A flat belt carries filled bags through a sealer. A chain drives its shaft in the middle of the belt's width, and a roller on each side of the chain pulls the belt. Design that roller; distances count from the belt's middle.

- Belt: 250 mm wide, 2 mm thick, to run at about 200 mm/s with the shaft at 70 rpm. It must not slip with 18 kg of bags on it.
- Shaft: 15 mm, with a 5 mm cross-hole at 73 mm for a pin 50 mm long.
- Chain and sprocket: they fill up to 15 mm to each side, and the chain reaches 24 mm from the axis.
- Bearing housing: 48 mm in diameter, from 110 mm out to the frame's wall at 132 mm.
- The belt needs support right out to its edge.
- Torque: up to 20 N m for both rollers.
- Dry room with flour dust.
- 1,200 a year.

Speed and chain together set the diameter. At 52 mm the belt runs at π x 54 x 70 / 60 = 198 mm/s, and its inner face lies 26 mm from the axis, 2 mm outside the chain.

The roller is 114 mm long, from 16 to 130 mm off the belt's middle. That clears the chain and passes the belt's edge by 5 mm. The bearing housing is in the way there, so the outer end has a recess of 49 mm, 22 mm deep, and the rim reaches over the housing with 0.5 mm all round. A roller that ended before the housing would leave the outer 15 mm of belt hanging.

It is turned from S235 bar and zinc-plated. The rim is knurled to grip the belt, and the bore is reamed to 15 mm. A 5 mm hole goes across at mid-length; the 50 mm pin ends 1 mm below the rim on both sides, so it can't touch the belt.

CAD program (OpenSCAD, mm):

```openscad
// Drive roller. Its rim is knurled to grip the belt.
// z = 0 is its inner end, 16 mm from the belt's middle; z points outward, to the recessed end.

$fn = 96;

EDGE = 0.5;  // chamfer of a turned end
SPROCKET_BORE = 15;
ROLLER_D = 52;
DRIVE_ROLLER_L = 114;
ROLLER_PIN = 5;
ROLLER_RECESS = [49, 22];  // each roller reaches over its seat, past the belt's edge
UP = [0, 0, 0];
DOWN = [180, 0, 0];
RIGHT = [0, 90, 0];
EPS = 0.01;  // overlap of a cutter with the face it opens


// Holes into a face that looks that way.
module drill(way, places, d, depth) {
    for (p = places)
        translate(p)
            rotate(way)
                translate([0, 0, -depth])
                    cylinder(d = d, h = depth + EPS);
}


module rod(d, length, edge = EDGE) {
    rotate_extrude()
        polygon([
            [0, 0],
            [d / 2 - edge, 0],
            [d / 2, edge],
            [d / 2, length - edge],
            [d / 2 - edge, length],
            [0, length]
        ]);
}


module roller() {
    difference() {
        rod(ROLLER_D, DRIVE_ROLLER_L);
        drill(DOWN, [[0, 0, 0]], SPROCKET_BORE, DRIVE_ROLLER_L);
        drill(UP, [[0, 0, DRIVE_ROLLER_L]], ROLLER_RECESS[0], ROLLER_RECESS[1]);
        drill(RIGHT, [[ROLLER_D / 2, 0, DRIVE_ROLLER_L / 2]], ROLLER_PIN, ROLLER_D + EPS);
    }
}

roller();
```
